This is the right foot's platform on a home stepper, carried by a swinging steel arm. Lengths run rearward from the arm's pivot, heights from the middle of its beam, and widths outward from the beam's middle.

- The foot needs at least 270 × 110 mm, and must not slide off forwards. It brings up to 981 N.
- The beam is 40 mm wide and 25 mm high and ends at 316 mm. On it lies a steel plate, 84 × 240 × 3 mm, centred 18 mm outward, from 67 to 307 mm, with its top at 15.5 mm.
- The plate has two 5.6 mm square holes, 36 mm outward, at 110 and 242 mm. They can be reached from below.
- A soft tread, 85 × 265 mm and 2.1 mm thick, goes on top. Its eight 5 mm pegs lie 28 mm either side of the plate's middle at 77, 143, 209 and 275 mm, and grip a floor up to 3 mm thick.
- Keep behind 20 mm, where the pivot's sleeve turns, and within 55 mm inward, beside the post.
- 50,000 a year.

A large, curved, ribbed platform at this volume is a job for injection moulding, and PP is tough and cheap enough. The steel plate takes the bending; the plastic only has to carry the foot down to it.

The pedal is 306 × 136 mm, centred sideways over the plate. Its rim stands 17 mm above the deck at the toe, to stop the shoe, and only 4 mm at the heel. Inside the rim the deck measures 281 × 111 mm, which is enough for the foot; a pedal 126 mm wide would leave it 9 mm too narrow. The pedal reaches about 50 mm inward, still clear of the post. Under a 2.6 mm floor, twelve cross ribs 22 mm apart and five lengthwise ribs 18 mm apart carry the load down to the steel. They are 1.5 mm thick, with draft. The two end ribs reach 3 mm lower and hook over the plate's ends, so fore and aft forces bypass the bolts.

Two coach bolts drop into pockets 14.2 mm wide, through 3 mm of plastic and square holes, and are tightened from below. The tread covers their heads. It lies in a recess 1.8 mm deep, with eight 5.1 mm holes for its pegs. One rib shows as a fin below the toe's skirt.

The part in FreeCAD (millimetres):

```python
"""Right pedal.

x = 0 is the plate's middle, 18 mm outward from the beam's, and outward is -x on the finished part.
y runs rearward from the pivot, and z up from the beam's middle.
"""

import FreeCAD as App
import Part
from FreeCAD import Vector
from math import copysign, cos, dist, radians, sin, tan

BEAM_X = 88
BEAM_H = 25
PEDAL_X, PEDAL_W, TOE, HEEL, END_DEPTH, END_FULLNESS = 106, 136, 26, 332, 55, 2.35
STATIONS = (TOE, 50, 80, 120, 180, 240, 290, HEEL)
SKIRT = (13, 13, 12.5, 12, 10.5, 7.5, -3.5, -11)
CREASE = (25.5, 25, 24.5, 24, 27, 32, 30.5, 23.5)
RIM = (44, 38, 31, 28, 31, 35.5, 34, 27.5)
DECK = (25, 24.5, 24, 24.5, 27.5, 31.5, 30, 23.5)
TREAD_INSET, TREAD_NARROW = 20, 5  # the tread's recess lies 5 further in at the sides than at the ends
RECESS = 1.8
FLOOR = 2.6
RIB_T, RIB_PITCH, RIB_FROM, RIBS = 1.5, 22, 66, 12
FIN_TIP, FIN_HEEL = (29, 13.5), (50, 2)  # one rib hangs below the toe's skirt; it ends at the plate
PLATE_W = 84
PLATE_T = 3
PLATE_R = 10
PEDAL_SCREWS, PEDAL_HOLE, SCREW_SEAT, POCKET_D = (110, 242), 5.6, 18.5, 14.2
PEG_D, PEG_X, PEG_ROWS = 5, 28, (77, 143, 209, 275)
OVERHANG = PEDAL_X - BEAM_X
BOSSES = [(OVERHANG, y) for y in PEDAL_SCREWS]
DRAFT = tan(radians(0.6))


def level(row, y):
    """The height of one of the pedal's lines at y, on a smooth curve through its stations."""
    if not isinstance(row, tuple):
        return row
    y = min(max(y, TOE), HEEL)
    k = min(sum(s <= y for s in STATIONS), len(row) - 1) - 1
    step = STATIONS[k + 1] - STATIONS[k]
    t = (y - STATIONS[k]) / step
    p, q = ((row[b] - row[a]) / (STATIONS[b] - STATIONS[a]) * step for a, b in ((max(k - 1, 0), k + 1), (k, min(k + 2, len(row) - 1))))
    return (1 - t) ** 2 * ((1 + 2 * t) * row[k] + t * p) + t * t * ((3 - 2 * t) * row[k + 1] + (t - 1) * q)


def spline(points, start, end):
    """A cubic edge through points at parameters 0, 1, 2..., with the given derivatives at its ends."""
    n = len(points)
    poles = [points[0], points[0] + start * (1 / 3), *points[1:-1], points[-1] - end * (1 / 3), points[-1]]
    # the inner poles settle to where the curve meets every point
    for _ in range(50):
        for k in range(2, n):
            a = 1.5 if k == 2 else 1.0
            b = 1.5 if k == n - 1 else 1.0
            poles[k] = (points[k - 1] * 6.0 - poles[k - 1] * a - poles[k + 1] * b) * (1 / (6 - a - b))
    curve = Part.BSplineCurve()
    curve.buildFromPolesMultsKnots(poles, [4] + [1] * (n - 2) + [4], [float(k) for k in range(n)], False, 3)
    return curve.toShape()


def outline(inset, row, narrow=0):
    """The pedal's outline, drawn in by inset, and by narrow more at each side, at one height or along one of its lines."""
    half, depth, front, back = PEDAL_W / 2 - inset - narrow, END_DEPTH - inset, TOE + END_DEPTH, HEEL - END_DEPTH
    full = lambda v: copysign(abs(v) ** (2 / END_FULLNESS), v)
    end = [(half * full(round(cos(radians(a)), 9)), back + depth * full(round(sin(radians(a)), 9))) for a in (0, 16, 42, 69, 90, 111, 138, 164, 180)]
    side = [(-half, back + (front - back) * k / 8) for k in range(9)]
    edges = []
    for points, ways in ((end, (1, -1)), (side, (-1, -1))):
        for turn in (1, -1):
            path = [(x, y) if turn > 0 else (-x, TOE + HEEL - y) for x, y in points]
            tangents = [
                Vector(0, 1, level(row, y + 0.5) - level(row, y - 0.5)) * (w * turn * dist(*path[:2]))
                for (_, y), w in zip((path[0], path[-1]), ways)
            ]
            edges.append(spline([Vector(x, y, level(row, y)) for x, y in path], *tangents))
    return Part.Wire([edges[k] for k in (0, 2, 1, 3)])


def shell(*rings):
    """A ruled body through outlines, each (inset, height) or (inset, height, narrow)."""
    return Part.makeLoft([outline(*ring) for ring in rings], True, True)


def under(row, lift=0, margin=5):
    """All that lies below one of the pedal's lines."""
    line = [Vector(0, y, level(row, y) + lift) for y in (TOE + (HEEL - TOE) * k / 20 for k in range(21))]
    top = Part.BSplineCurve()
    top.interpolate(line)
    rest = Part.makePolygon([
        line[-1],
        Vector(0, HEEL + margin, line[-1].z),
        Vector(0, HEEL + margin, -60),
        Vector(0, TOE - margin, -60),
        Vector(0, TOE - margin, line[0].z),
        line[0],
    ])
    half = Part.Face(Part.Wire([top.toShape(), *rest.Edges])).extrude(Vector(PEDAL_W / 2 + margin, 0, 0))
    return half.fuse(half.mirror(Vector(0, 0, 0), Vector(1, 0, 0)))


def rib(x, y, width, length, z, height):
    """A drafted block centred on (x, y), up from z or, with a negative height, down; it is thicker higher up."""
    a, b, grow = width / 2, length / 2, height * DRAFT
    block = Part.makeWedge(-a, 0, -b, -b - grow, -a - grow, a, abs(height), b, b + grow, a + grow)
    return block.rotated(Vector(0, 0, 0), Vector(1, 0, 0), copysign(90, height)).translated(Vector(x, y, z))


def make_left_pedal():
    """Its ribs lie on the plate, and the end ribs hook over it and stand on the beam."""
    seat, span = BEAM_H / 2 + PLATE_T, (RIBS - 1) * RIB_PITCH
    lip = tuple(c + 0.7 * (r - c) - 2.5 for c, r in zip(CREASE, RIM))
    dish = shell((13.2, 20), (10.2, 50)).cut(under(DECK))
    recess = shell((TREAD_INSET, 18, TREAD_NARROW), (TREAD_INSET, 40, TREAD_NARROW)).cut(under(DECK, -RECESS))
    floor = shell((11, 15), (7.7, 52)).cut(under(DECK, -RECESS - FLOOR))

    cross_ribs = [rib(0, RIB_FROM + k * RIB_PITCH, PEDAL_W + 10, RIB_T, seat, 30) for k in range(RIBS)]
    outer_ribs = [rib(k * OVERHANG, RIB_FROM + span / 2, RIB_T, span, seat, 30) for k in (-2, 2)]
    # the inner ribs run on through the toe
    inner_ribs = [
        rib(k * OVERHANG, (TOE - 5 + RIB_FROM + span) / 2, RIB_T, RIB_FROM + span - TOE + 5, seat, 30)
        for k in range(-1, 2)
    ]

    # the hollow underside
    room = (
        shell((1.8, -20), (3.5, tuple(c - 2 for c in CREASE)), (7.2, lip), (13, lip), (16, 48))
        .cut(floor)
        .cut(cross_ribs)
        .cut(outer_ribs)
        .cut(inner_ribs)
    )
    for x, y in BOSSES:
        room = room.cut(Part.makeCone(POCKET_D / 2 + 1.6, POCKET_D / 2 + 1.9, 30, Vector(x, y, seat)))

    below_fin = Part.makePolygon([
        Vector(0, y, z)
        for y, z in ((TOE, FIN_HEEL[1]), FIN_HEEL, FIN_TIP, (TOE, FIN_TIP[1]), (TOE, FIN_HEEL[1]))
    ])
    fin = rib(
        OVERHANG, (RIB_FROM + FIN_TIP[0]) / 2, RIB_T, RIB_FROM - FIN_TIP[0], seat, FIN_HEEL[1] - seat
    ).cut(Part.Face(below_fin).extrude(Vector(PEDAL_W, 0, 0)))
    hook_w = PLATE_W - PLATE_R
    hooks = [
        Part.makeBox(hook_w, RIB_T, PLATE_T, Vector(-hook_w / 2, RIB_FROM + y - RIB_T / 2, seat - PLATE_T))
        for y in (0, span)
    ]
    pockets = [
        Part.makeCone(POCKET_D / 2, POCKET_D / 2 + 20 * DRAFT, 20, Vector(x, y, SCREW_SEAT))
        for x, y in BOSSES
    ]
    screw_holes = [
        Part.makeBox(PEDAL_HOLE, PEDAL_HOLE, SCREW_SEAT - seat, Vector(x - PEDAL_HOLE / 2, y - PEDAL_HOLE / 2, seat))
        for x, y in BOSSES
    ]
    peg_holes = [
        Part.makeCylinder(PEG_D / 2 + 0.05, 60, Vector(x, y, 0))
        for x in (-PEG_X, PEG_X) for y in PEG_ROWS
    ]

    pedal = shell((-0.7, -15), (1, CREASE), (9, RIM), (15, RIM), (17, 49))
    for hollow in (dish, recess, room, under(SKIRT)):
        pedal = pedal.cut(hollow)
    return pedal.fuse(fin).fuse(hooks).cut(pockets).cut(screw_holes).cut(peg_holes).removeSplitter()


result = make_left_pedal().mirror(Vector(0, 0, 0), Vector(1, 0, 0))
Part.show(result)
```
